- Fixes a gauge's pointer to its shaft. Zero is set by pushing it on at the right angle; a puller must be able to lift it again.
- A knock must not turn it on the shaft. The hairspring's torque is only about 0.02 N·mm.
- Datum: the pointer's front face, level with the shaft's end; forward is toward the window.
- Shaft: stainless, 1:20 taper, Ø0.7755 at its end, growing to Ø0.87 at 1.89 mm behind.
- Pointer: aluminium, 0.3 mm thick, hole Ø2.5. It must not turn or rock on this part.
- Dial: front face 1.1 mm behind the datum, centre hole Ø2.6.
- Plate behind the dial: 1.9 mm behind the datum.
- Window glass: 0.82 mm ahead of the datum.
- The front of the part is seen by the user.
- Annual quantity 3,000; dry air, -5 to 40 °C.

A slow taper lets the pointer be set at any angle and still be pulled off. The hub's bore matches the shaft's 1:20 and holds by friction. A push of about 25 N drives it home by an estimated 0.01 mm. With friction of 0.15 the grip is roughly 25 / 0.175 x 0.15 x 0.4 = 8.6 N·mm, far above the hairspring's torque; a knock test must confirm it.

A pipe 1.8 mm across reaches 1.35 mm back, so the taper bears over that length. It ends inside the dial's hole with 0.4 mm clear all round.

The pointer sits on a 2.5 mm seat behind a 4.1 mm head. A punch spreads the metal behind it to 2.9 mm, which clamps the thin sheet without glue. The punch's pilot sizes the tapered bore in the same stroke.

The head is 0.5 mm thick and leaves 0.32 mm to the glass. Nickel silver turns well and spreads without cracking.

The part in build123d (millimetres):

```python
"""Hub."""

from build123d import *

POINTER_T = 0.3
HUB_D, HUB_T, HUB_CHAMFER, HUB_BORE = 4.1, 0.5, 0.3, 0.75
HUB_SEAT_D, PIPE_D, PIPE_L, STAKE_D, STAKE_T = 2.5, 1.8, 1.35, 2.9, 0.15
TAPER = 1 / 20
CUT = Mode.SUBTRACT


def barrel(d, z0, z1, mode=Mode.ADD):
    """A cylinder on the axis of the piece being built."""
    with Locations((0, 0, (z0 + z1) / 2)):
        Cylinder(d / 2, z1 - z0, mode=mode)


def taper(d0, d1, z0, z1, mode=Mode.ADD):
    """A cone on that axis."""
    with Locations((0, 0, (z0 + z1) / 2)):
        Cone(d0 / 2, d1 / 2, z1 - z0, mode=mode)


def rim(piece, d, z):
    """The round edge of diameter d at height z."""
    return [e for e in piece.edges().filter_by(GeomType.CIRCLE) if abs(e.radius - d / 2) + abs(e.arc_center.Z - z) < 1e-4]


seat_d = HUB_SEAT_D
seat_l = POINTER_T
staked = True

with BuildPart() as hub:
    barrel(HUB_D, 0, HUB_T)
    chamfer(rim(hub, HUB_D, HUB_T), HUB_CHAMFER)
    barrel(seat_d, -seat_l, 0)
    barrel(PIPE_D, -PIPE_L, 0)
    Hole(HUB_BORE / 2)
    if staked:  # the punch spreads the seat behind the pointer, and its pilot sizes the bore to the taper
        barrel(STAKE_D, -POINTER_T - STAKE_T, -POINTER_T)
        taper(HUB_BORE + TAPER * (PIPE_L + HUB_T), HUB_BORE, -PIPE_L, HUB_T, CUT)

result = hub.part
```
